The outer wall of a crawler's leg closes a 20 mm plastic core and locates the shafts. From the output shaft (along, up, in mm), wheel axles lie at (±159.5, -92.1), the input shaft at (-43.8, 57.1) and an 8 mm idler pin at (-21.9, 28.6). Each axle's bearing boss has a 32 mm spigot and six M3 screws on a 45 mm circle, and brings up to 500 N across, from the wheel's load and the chain together. Hubs of 19 and 19.5 mm turn through the wall at output and input. Six 6 mm dowelling pillars stand at (±159.5, -48.1), (±140, -125.1), (-71.5, 42.2) and (-22.3, 80.0). M4 screws hold the core at (±196.5, -92.1), (±72, -92.1), (-98, -2.1), (94, -11.1) and (0, -58.1), where it may creep 0.5 mm. The core's chain room has a 29.5 mm radius round each axle, with a seal just outside it. A gear cover seals on the wall's outer face, round output and input; the two upper pillars hold it, with two M4 studs that are welded to the wall at (-26.2, -20.1) and (26.2, 20.1). It stands in sewage; 240 a year.

A flat wall with many holes suits laser cutting, and 304 stainless stands sewage bare. The bores that locate are then reamed in one jig, so bearings, idler pin and pillars agree with each other.

The thickness is 2 mm. That gives an M3 thread four full turns, so the boss screws need no nuts inside the sealed leg. They only hold the boss on: its spigot takes the wheel's load, and 500 N on 32 × 2 mm is 7.8 MPa.

The pillars get close 6 mm holes, because they set this wall in line with the opposite one. The core's screws get 5 mm holes instead, which give an M4 screw its 0.5 mm to creep. The hubs pass through 22 and 26 mm holes.

Round each axle the outline has a 38 mm radius, which covers the chain room and leaves land outside its seal. Elsewhere it is drawn in, with lobes of 5.5 mm radius round the outlying holes and the upper stud.

The part in CadQuery (millimetres):

```python
"""Outer plate: x along, y up from the ground under the wheels, so the output shaft is at (0, 202.1)."""

import math
import cadquery as cq


def polar(radius, angle, about=(0, 0)):
    return about[0] + radius * math.cos(math.radians(angle)), about[1] + radius * math.sin(math.radians(angle))


def around(radius, count, start):
    return [polar(radius, start + 360 * k / count) for k in range(count)]


def both(*points):
    """Each point and its twin across the middle plane."""
    return [(side * x, y) for x, y in points for side in (1, -1)]


WHEEL_R = 110
CHAIN_PITCH, CHAIN_LINKS, SPROCKET_TEETH = 6.35, 82, 24  # ISO 606 04C
LEG_LENGTH = (CHAIN_LINKS - SPROCKET_TEETH) / 2 * CHAIN_PITCH
LEG_SLOPE = 30
HALF_BASE, LEG_RISE = polar(LEG_LENGTH, LEG_SLOPE)
STUBS = {"front": (-HALF_BASE, WHEEL_R), "rear": (HALF_BASE, WHEEL_R)}
OUTPUT = (0, WHEEL_R + LEG_RISE)
CHANGE_MODULE = 1.5
CHANGE_IDLER = 24
CHANGE_TEETH = {"slow": (16, 32), "fast": (24, 24)}  # pinion and wheel
COVER_SPAN, COVER_SLANT = 72, 127.5
INPUT = polar(COVER_SPAN, COVER_SLANT, OUTPUT)
IDLER_ALONG = {gear: CHANGE_MODULE * (teeth[1] + CHANGE_IDLER) / 2 for gear, teeth in CHANGE_TEETH.items()}
PLATE_T = 2
LEG_END_R = 38
LEG_TOP_R = 33
LOBE_R = 5.5
LEG_TOP = INPUT[1] + 35
LEG_SPACERS = both((HALF_BASE, 154), (140, 77))
CORE_SCREWS = [*both((HALF_BASE + 37, WHEEL_R), (72, WHEEL_R)), (-98, 200), (94, 191), (0, 144)]
LEG_SCREWS = LEG_SPACERS + CORE_SCREWS
SPACER_SPIGOT = 6
CORE_PLAY = {"top": 0.1, "feet": 0.5}  # the core is located at the two upper pillars, and grows from there as it warms
COVER_STUD_R = 33
COVER_SCREW_R = 31
COVER_STUDS, COVER_SCREWS = ([(along, r), (along, -r)] for along, r in ((0, COVER_STUD_R), (COVER_SPAN + 5, COVER_SCREW_R)))
STUB_SPIGOT = 32
STUB_SCREWS = around(22.5, 6, 0)


def outline(*corners):
    """A closed outline through corners (x, y) or (x, y, radius)."""
    points = [cq.Vector(*c[:2]) for c in corners]
    profile, last = cq.Workplane("XY"), None
    for k, (point, corner) in enumerate(zip(points, corners)):
        back = (points[k - 1] - point).normalized()
        on = (points[(k + 1) % len(points)] - point).normalized()
        radius, half = corner[2] if len(corner) > 2 else 0, back.getAngle(on) / 2
        leg = radius / math.tan(half)
        start, end = point + back * leg, point + on * leg
        if last is None:
            profile = profile.moveTo(start.x, start.y)
        elif (start - last).Length > 1e-6:
            profile = profile.lineTo(start.x, start.y)
        if radius:
            middle = point + (back + on).normalized() * (radius / math.sin(half) - radius)
            profile = profile.threePointArc((middle.x, middle.y), (end.x, end.y))
        last = end
    return profile.close()


def blended(body, radius):
    """The outline of the body's top face, with its inside corners rounded."""
    outer = body.faces(">Z").val().outerWire()
    return outer.offset2D(radius)[0].offset2D(-radius)[0]


def on_leg(point):
    """A point of a gear cover, on the leg's plate."""
    return polar(point[1], COVER_SLANT + 90, polar(point[0], COVER_SLANT, OUTPUT))


def leg_end(stub, start, end, before, after):
    """Corners that take the outline clockwise round a stub axle, with the straight runs before and after."""
    quarter = (start - end) / 4
    corners = [(*polar(LEG_END_R / math.cos(math.radians(quarter)), angle, stub), LEG_END_R) for angle in (start - quarter, end + quarter)]
    return (*polar(before, start + 90, polar(LEG_END_R, start, stub)), 60), *corners, (*polar(after, end - 90, polar(LEG_END_R, end, stub)), 60)


def leg_outline():
    frame = outline(*leg_end(STUBS["front"], 295, 120, 65, 45), (-88, 208, 25), (INPUT[0] - LEG_TOP_R, 232, 40), (INPUT[0] - LEG_TOP_R, 277, 30),
                    (INPUT[0] - 14, LEG_TOP, 4), (INPUT[0] + 15, LEG_TOP, 4), (25, 227, 40), *leg_end(STUBS["rear"], 64, -115, 57, 65), (0, 146))
    lobes = (
        cq.Workplane("XY")
        .pushPoints(LEG_SCREWS + [on_leg(p) for p in COVER_STUDS + COVER_SCREWS])
        .circle(LOBE_R)
        .extrude(-PLATE_T)
    )
    return blended(frame.extrude(-PLATE_T).union(lobes), 8)


def spacer_places():
    return LEG_SPACERS + [on_leg(p) for p in COVER_SCREWS]


def drill(body, points, d):
    return body.cut(cq.Workplane("XY").pushPoints(points).circle(d / 2).extrude(PLATE_T))


gear = "fast"
spigot = STUB_SPIGOT
screws = STUB_SCREWS

plate = cq.Workplane(obj=leg_outline()).toPending().extrude(PLATE_T)
plate = drill(plate, CORE_SCREWS, 4 + 2 * CORE_PLAY["feet"])
plate = drill(plate, spacer_places(), SPACER_SPIGOT)  # H7, in one jig with the bearings' bores
plate = drill(plate, [INPUT], 26)
plate = drill(plate, [OUTPUT], 22)
plate = drill(plate, [on_leg((IDLER_ALONG[gear], 0))], 8)  # the idler's pin
plate = drill(plate, list(STUBS.values()), spigot)
plate = drill(plate, [(x + p[0], y + p[1]) for x, y in STUBS.values() for p in screws], 3)  # four turns hold 1.8 kN; the spigot takes the wheel's load

result = plate
```
